The water tank of a window cleaning robot is filled through a neck in its front face, which stands upright in use. This part closes the neck. Positions are from the neck's axis, with y up.

- Neck: 15 mm bore, 4.6 mm long, with a free edge inside the tank.
- The face round it is slightly domed. It ends 20 mm above the axis, 13.5 mm to the left and 24 mm to the right. Beyond a gap of 0.9 mm at the top, the robot's shell goes on level with it.
- Water can stand up to 18 mm above the axis, and up to 28 mm when the robot swings, which it does by 40° to either side as it wipes. It must not run out, yet air must get in as the atomiser uses the water.
- Opened by wet fingers at every filling, without tools.
- 5 to 40 °C, water with a little cleaner.
- Quantity: 50,000 a year.

Silicone seals by its own squeeze and stands many openings, so the plug is one pressed piece. Its 15.4 mm shank is about 0.4 mm larger than the neck, and a 16 mm bead snaps behind the neck's inner edge. The shank is hollow, with a wall of about 2 mm, so that it gives way when pushed in.

The cap is 1.6 mm thick, follows the dome and overlaps the neck all round. A 10 mm wide tab runs up to the edge of the face, where a fingernail can reach into the gap and lift it.

Air enters by a 0.3 mm hole, 4.5 mm under the axis, at the bottom of a shallow curved slit. It passes through only 1 mm of silicone there, so that a short pin in the mould can form it. With the robot swung by 40°, up to 31 mm of water stands over it, or 310 Pa. Surface tension in such a hole holds 4 x 0.072 / 0.0003 = 960 Pa with clean water. Cleaner can halve that to 480 Pa, which leaves 170 Pa in hand. A 0.6 mm hole would hold only 240 Pa with cleaner, fall 70 Pa short and could leak. Leakage with the real mixture has to be tested, and so has the spray, since clean water over so small a hole lets air in only at 960 Pa of suction.

The part in FreeCAD (millimetres):

```python
"""Filler plug, drawn in the robot's frame.

The neck's axis is at x = 14, y = -71, with y up. z points out of the tank, and the neck's inner edge is at z = 81.5.
"""

import math
import FreeCAD as App
import Part
from FreeCAD import Vector

HEIGHT = 90
CROWN_R, CROWN_ANGLE = 295, 7  # the crown's radius, and its angle to each side
ARCH = [(0, 0), (35, 0.9), (70, 3.5), (105, 8.2), (140, 17.5)]  # y and fall of the roof
TANK_Y = (-133.4, -51)
FILLER_AT, FILLER_D, FILLER_Z, VENT_HOLE = (14, -71), 15, 81.5, 0.3
CAP_Y, CAP_W, TAB_W, CAP_T = (-87.5, -62), 18.5, 10, 1.6
SLIT_Y, SLIT_CHORD, SLIT_SAG, SLIT_W = -75.5, 9, 1.5, 0.8


def prism(edges, height):
    """The closed outline, extruded upwards."""
    wire = Part.Wire([edge.toShape() for edge in edges])
    return Part.Face(wire).extrude(Vector(0, 0, height))


def turned(points, at):
    """A body of revolution about an upright axis, from the (r, z) corners of its section."""
    corners = [at + Vector(r, 0, z) for r, z in points]
    face = Part.Face(Part.makePolygon(corners + corners[:1]))
    return face.revolve(at, Vector(0, 0, 1), 360)


def roof(inset=0.0):
    """All that lies under the crown, arched from end to end."""
    radius, angle = CROWN_R - inset, math.radians(CROWN_ANGLE)
    side = radius * math.sin(angle)
    edge_z = HEIGHT - CROWN_R + radius * math.cos(angle)
    left, right = Vector(-side, 0, edge_z), Vector(side, 0, edge_z)
    crown = Part.Arc(left, Vector(0, 0, HEIGHT - inset), right).toShape()
    base = Part.makePolygon([right, Vector(side, 0, 10), Vector(-side, 0, 10), left])
    section = Part.Wire([crown] + base.Edges)
    rows = sorted({(side * y, -fall) for y, fall in ARCH for side in (1, -1)})
    return Part.makeLoft([section.translated(Vector(0, y, z)) for y, z in rows], True, False, False, 8)


x, r = FILLER_AT[0], FILLER_D / 2 + 0.2

# Cap, with its tab
x0, x1 = x - CAP_W / 2, x + CAP_W / 2
y0, y1 = CAP_Y[0] + CAP_W / 2, CAP_Y[1] - CAP_W / 2
cap = prism([
    Part.Arc(Vector(x0, y0, 75), Vector(x, CAP_Y[0], 75), Vector(x1, y0, 75)),
    Part.LineSegment(Vector(x1, y0, 75), Vector(x1, y1, 75)),
    Part.Arc(Vector(x1, y1, 75), Vector(x, CAP_Y[1], 75), Vector(x0, y1, 75)),
    Part.LineSegment(Vector(x0, y1, 75), Vector(x0, y0, 75)),
], 20)
tab_end = TANK_Y[1] - 0.3
tab = Part.makeBox(TAB_W, tab_end - FILLER_AT[1], 20, Vector(x - TAB_W / 2, FILLER_AT[1], 75))
corners = [e for e in tab.Edges
           if e.BoundBox.ZLength > 19 and abs(e.CenterOfMass.y - tab_end) < 0.01]
tab = tab.makeFillet(3.5, corners)
cap = cap.fuse(tab).removeSplitter()

# Slit, an arc with round ends
slit_r = (SLIT_CHORD ** 2 / 4 + SLIT_SAG ** 2) / (2 * SLIT_SAG)
slit_angle = math.asin(SLIT_CHORD / 2 / slit_r)
sin_a, cos_a = math.sin(slit_angle), math.cos(slit_angle)
centre = Vector(x, SLIT_Y + slit_r, 80)
inner, outer = slit_r - SLIT_W / 2, slit_r + SLIT_W / 2
inner_left = centre + Vector(-inner * sin_a, -inner * cos_a, 0)
inner_right = centre + Vector(inner * sin_a, -inner * cos_a, 0)
outer_left = centre + Vector(-outer * sin_a, -outer * cos_a, 0)
outer_right = centre + Vector(outer * sin_a, -outer * cos_a, 0)
tip_x = slit_r * sin_a + SLIT_W / 2 * cos_a
tip_y = -slit_r * cos_a + SLIT_W / 2 * sin_a
slit = prism([
    Part.Arc(outer_left, centre + Vector(0, -outer, 0), outer_right),
    Part.Arc(outer_right, centre + Vector(tip_x, tip_y, 0), inner_right),
    Part.Arc(inner_right, centre + Vector(0, -inner, 0), inner_left),
    Part.Arc(inner_left, centre + Vector(-tip_x, tip_y, 0), outer_left),
], 15)

# Plug
plug = cap.common(roof(-CAP_T)).cut(roof())
neck = turned([(0, -2), (r - 0.8, -2), (r + 0.3, -0.8), (r - 0.2, 0), (r, 0.6), (r, 5.3), (0, 5.3)],
              Vector(*FILLER_AT, FILLER_Z))
plug = plug.fuse(neck).removeSplitter()

hollow_r, hollow_h = (FILLER_D - 3.4) / 2, HEIGHT - FILLER_Z + 2
hollow = Part.makeCone(hollow_r, hollow_r - hollow_h * math.tan(math.radians(2)), hollow_h,
                       Vector(*FILLER_AT, FILLER_Z - 2))
plug = plug.cut(hollow.common(roof(0.2)))
plug = plug.cut(slit.cut(roof(0.8 - CAP_T)))
# lets air in as the water goes; a hole over 0.46 mm could leak with cleaner in the water
plug = plug.cut(Part.makeCylinder(VENT_HOLE / 2, HEIGHT - FILLER_Z, Vector(x, SLIT_Y, FILLER_Z)))

result = plug.removeSplitter()
Part.show(result)
```
